A spring balancer's housing needs a front that closes it, supports one end of the spindle and shows the weight setting. From the housing's joint face and the spindle's axis, the neighbours are: a register bore of 199 mm, 3 deep; four M6 threads on radius 106 at 40, 135, 230 and 310°, counted anticlockwise from the right as seen from the front; a turning spring case of radius 77.5 that stands 6 mm forward and has a 46 mm hole in its middle; within that hole, the spring's edge, 3.5 mm forward, and the spring's own bush, 30 mm across and 3.7 mm forward; a flanged bush, 22 mm outside with a 25 mm flange, for the spindle; a pinion on the spindle's tip, 9.7 to 13.2 mm forward; a dial 53 mm across and 5 thick, driven by that pinion and turning on an M4 shoulder screw 15.75 mm above the axis; and a 125 mm round nameplate. The bush passes on up to 700 N sideways under steady load; the air is damp, and 4,000 are needed a year.

Dish, dial recess, bosses and ears come out of one die in A380, with walls of about 2.7 to 3.5 mm; only the fits and holes are machined.

The spigot is turned to 198.9 mm and 2.5 long. It centres the spindle's bush on the housing, so the four bolts in 6.6 mm holes only clamp. The bush presses into a 22 mm seat, 4.5 mm long, up to its flange.

The face stands 17 mm forward. The dial's recess has its floor at 10, so a 5 mm dial lies below the face and meshes with the pinion, which comes up through the open bush seat. Inside, the recess's underside clears the turning spring case by 1.3 mm and the ribs clear it by 2. The bosses for bush and dial screw reach further back, but stand within the case's 46 mm hole; there the dial screw's boss, which ends at 4, clears the spring's bush by only 0.3 mm. A notch at the top of the recess is the reading mark.

The part in CadQuery (millimetres):

```python
"""Cover, laid on its back: z points forward from the housing's joint face, y points up, and the spindle's axis is x = y = 0."""

import math
import cadquery as cq

BLEND = 1.5
BOLT_HOLE = 6.6
RUN = 0.05  # the spigot's play in the register bore, taken off its radius
BODY_R = 103
REGISTER_R = 99.5
LUGS = (40, 135, 230, 310)
LUG_R = 114.5
LUG_W = 21
BOLT_R = 106
RIM_H, EAR_H, FACE_H, PLATE_H, DISH_R, FACE_R = 5, 9, 17, 16.5, 92, 75
SPIGOT_R, SPIGOT_H = REGISTER_R - RUN, 2.5
PLATE_R = 62.5
RECESS_R, RING_R, RECESS_FLOOR = 30, 33, 10
BUSH_D = 22
BUSH_BOSS = 5
BUSH_SEAT = 5.5
BUSH_FLANGE_D = 25
MODULE = 1.5
PINION_TEETH = 10
DIAL_TEETH = 31
DIAL_Z = MODULE * (DIAL_TEETH - PINION_TEETH) / 2


def polar(r, angle):
    return r * math.cos(math.radians(angle)), r * math.sin(math.radians(angle))


def outline(corners):
    """A face through corners (x, y) or (x, y, radius)."""
    points = [c[:2] for c in corners]
    face = cq.Sketch().polygon(points + points[:1])
    for x, y, r in (c for c in corners if len(c) == 3):
        face = face.reset().vertices(cq.selectors.NearestToPointSelector((x, y, 0))).fillet(r)
    return face.reset()


def turned(profile):
    """A solid about z from corners (r, z) or (r, z, radius)."""
    return cq.Workplane("XZ").placeSketch(outline(profile)).revolve(360, (0, 0, 0), (0, 1, 0))


def cover_casting():
    body = turned([(0, PLATE_H), (PLATE_R + 1, PLATE_H), (PLATE_R + 1.5, FACE_H), (FACE_R, FACE_H, 5), (DISH_R, RIM_H, 3),
                   (BODY_R - 0.2, RIM_H, 1.2), (BODY_R, 0), (0, 0)])
    ear = (
        cq.Workplane("XY")
        .center(LUG_R - 18, 0)
        .placeSketch(cq.Sketch().rect(36, LUG_W).vertices().fillet(2).reset())
        .extrude(EAR_H, taper=2)
        .faces(">Z")
        .edges()
        .fillet(1)
    )
    ears = cq.Compound.makeCompound([ear.rotate((0, 0, 0), (0, 0, 1), a).val() for a in LUGS])

    def at_joint(edge):
        """Whether an edge lies where an ear meets the body."""
        middle = cq.Vertex.makeVertex(*edge.positionAt(0.5).toTuple())
        return middle.distance(body.val()) < 0.01 and middle.distance(ears) < 0.01

    cover = body.union(cq.Workplane(obj=ears)).edges().filter(at_joint).fillet(BLEND)

    # inside: the dish, the spigot, four ribs and the bosses
    cover = cover.cut(turned([(0, 0), (SPIGOT_R - 3, 0), (SPIGOT_R - 3.2, 2, 1), (DISH_R - 1, 2, 4), (FACE_R - 1, FACE_H - 3.5, 3), (0, FACE_H - 3.5)]))
    cover = cover.union(turned([(SPIGOT_R - 3, 0), (SPIGOT_R - 2.8, -SPIGOT_H), (SPIGOT_R + 0.3, -SPIGOT_H), (SPIGOT_R + 0.5, 0)]))
    rib = (
        cq.Workplane("XZ")
        .polyline([(-1, 8), (1, 8), (1.4, FACE_H - 3), (-1.4, FACE_H - 3)])
        .close()
        .extrude(FACE_R + 3, both=True)
    )
    for angle in (45, 135):
        cover = cover.union(rib.rotate((0, 0, 0), (0, 0, 1), angle))
    ring = turned([(0, RECESS_FLOOR - 2.7), (RING_R - 0.5, RECESS_FLOOR - 2.7, 1.5), (RING_R, FACE_H - 2), (RING_R - 0.3, FACE_H + 0.5, 0.7), (0, FACE_H + 0.5)])
    cover = cover.union(ring.translate((0, DIAL_Z, 0)))
    boss = turned([(0, BUSH_BOSS - 1), (4, BUSH_BOSS - 1), (4.4, RECESS_FLOOR), (0, RECESS_FLOOR)])
    cover = cover.union(boss.translate((0, DIAL_Z, 0)))
    cover = cover.union(turned([(0, BUSH_BOSS), (BUSH_D / 2 + 3, BUSH_BOSS), (BUSH_D / 2 + 3.5, FACE_H - 2), (0, FACE_H - 2)]))
    cover = cover.cut(turned([(0, 0), (BUSH_D / 2 - 0.1, 0), (BUSH_D / 2 - 0.5, RECESS_FLOOR), (0, RECESS_FLOOR)]))
    recess = turned([(0, RECESS_FLOOR), (RECESS_R - 1, RECESS_FLOOR, 1), (RECESS_R, FACE_H + 1), (0, FACE_H + 1)])
    cover = cover.cut(recess.translate((0, DIAL_Z, 0)))
    mark = (  # the mark that the dial is read against
        cq.Workplane("XZ", origin=(0, DIAL_Z, 0))
        .polyline([(0, PLATE_H + 0.2), (1.2, FACE_H + 1), (-1.2, FACE_H + 1)])
        .close()
        .extrude(-RING_R - 1)
    )
    return cover.cut(mark)


BUSH_FACING_R = BUSH_FLANGE_D / 2 + 0.25

cover = cover_casting()
cover = cover.cut(turned([(SPIGOT_R, 0), (BODY_R, 0), (BODY_R, -SPIGOT_H), (SPIGOT_R, -SPIGOT_H)]))
cover = cover.cut(cq.Workplane("XY").circle(BUSH_D / 2).extrude(RECESS_FLOOR))
cover = cover.cut(cq.Workplane("XY").circle(BUSH_FACING_R).extrude(BUSH_SEAT))

below = cq.Workplane("XY", origin=(0, 0, -SPIGOT_H))
through = FACE_H + 2 * SPIGOT_H
cover = cover.cut(below.pushPoints([(0, DIAL_Z)]).circle(2).extrude(through))  # M4
cover = cover.cut(below.pushPoints([polar(BOLT_R, a) for a in LUGS]).circle(BOLT_HOLE / 2).extrude(through))

result = cover
```
